The operator reads "open" or "closed" from a flag behind a window 9.4 mm high. This lever makes the flag follow the breaker's pole shaft.

The shaft is steel, 16 mm in diameter, and turns 53 degrees between open and closed. Its axis is the datum. The flag pivots 43 mm ahead of it and 39.5 mm below, and shows its fields at a radius of 26 mm. It has a fork, open toward the shaft, for a 4 mm pin; we use a dowel 4 m6 x 6. Counted leftward from the breaker's middle, the fork lies between 22.1 and 24.9 mm and a steel frame begins at 25 mm. The body's wall is 18 mm behind the axis.

The flag is light, but the shaft stops hard at both ends, 10,000 times over, and the lever must never slip on it. Indoors, 4,000 a year.

For the flag to change fields it must move more than the window's 9.4 mm. I put the pin 19 mm from the shaft's axis and let it swing evenly to both sides of the line to the flag's pivot. The flag then turns 2 x atan(8.5 / 41.4) = 23 degrees, or 10.5 mm at the window. A pin at 15 mm would move it only 7.7 mm.

The lever is laser-cut from 4 mm S235, which welds well. It is welded to the shaft, so no blow at the end of travel can shift it, and zinc-plated together with it. The bore of 16.1 mm slides over the shaft, inside a ring 24 mm across that clears the body's wall by 6 mm.

Toward the pin the lever tapers to a radius of 5 mm. The pin's hole is reamed to 3.97 mm, a press fit for the dowel, which stands out 3 mm for the fork.

The model, in build123d:

```python
"""Flag lever."""

from math import acos, atan2, cos, degrees, radians, sin
from build123d import *

CUT, ADD = Mode.SUBTRACT, Mode.ADD
O = Vector(0, 0)
JOINT = 140
DOWEL_SEAT = 3.97  # for the dowels 4 m6
PIVOT = Vector(JOINT, 100)
CARRIER_SWING = 16
LUG = Vector(-26.5, 77.5)


def polar(r, angle):
    return Vector(r * cos(radians(angle)), r * sin(radians(angle)))


def heading(v):
    return degrees(atan2(v.Y, v.X))


def turned(v, angle):
    return Vector(v).rotate(Axis.Z, angle)


def knee(a, ra, b, rb, side):
    """Where a link of length ra from a meets one of length rb from b; side 1 is left of the way from a to b."""
    d = (b - a).length
    return a + polar(ra, heading(b - a) + side * degrees(acos((ra * ra + d * d - rb * rb) / (2 * ra * d))))


SHAFT = Vector(72, 160)
SHAFT_D = 16
CRANK_R = 22
CRANK_T = 4
POLE_LINK = 23.3
LUG_OPEN = PIVOT + turned(LUG, CARRIER_SWING)
CRANK_PIN = knee(SHAFT, CRANK_R, LUG_OPEN, POLE_LINK, 1)
SHAFT_SWING = heading(CRANK_PIN - SHAFT) - heading(knee(SHAFT, CRANK_R, PIVOT + LUG, POLE_LINK, 1) - SHAFT)
FLAG = Vector(29, 120.5)
FLAG_PIN = SHAFT + polar(19, heading(FLAG - SHAFT) + SHAFT_SWING / 2)


def arm(a, ra, b, rb, mode=ADD):
    """In a sketch: two circles and the straight flanks between them."""
    a, b = Vector(a), Vector(b)
    way, spread = heading(b - a), degrees(acos((ra - rb) / (b - a).length))
    p, q, r, s = a + polar(ra, way + spread), a + polar(ra, way - spread), b + polar(rb, way - spread), b + polar(rb, way + spread)
    rim = [Edge.make_three_point_arc(p, a - polar(ra, way), q), Edge.make_line(q, r), Edge.make_three_point_arc(r, b + polar(rb, way), s), Edge.make_line(s, p)]
    add(Face(Wire(rim)), mode=mode)


def holes(d, *places):
    """In a sketch: round holes."""
    with Locations(*places):
        Circle(d / 2, mode=CUT)


with BuildPart() as lever:
    with BuildSketch():
        arm(O, 12, FLAG_PIN - SHAFT, 5)
        holes(SHAFT_D + 0.1, O)
        holes(DOWEL_SEAT, FLAG_PIN - SHAFT)
    extrude(amount=CRANK_T)

result = lever.part
```
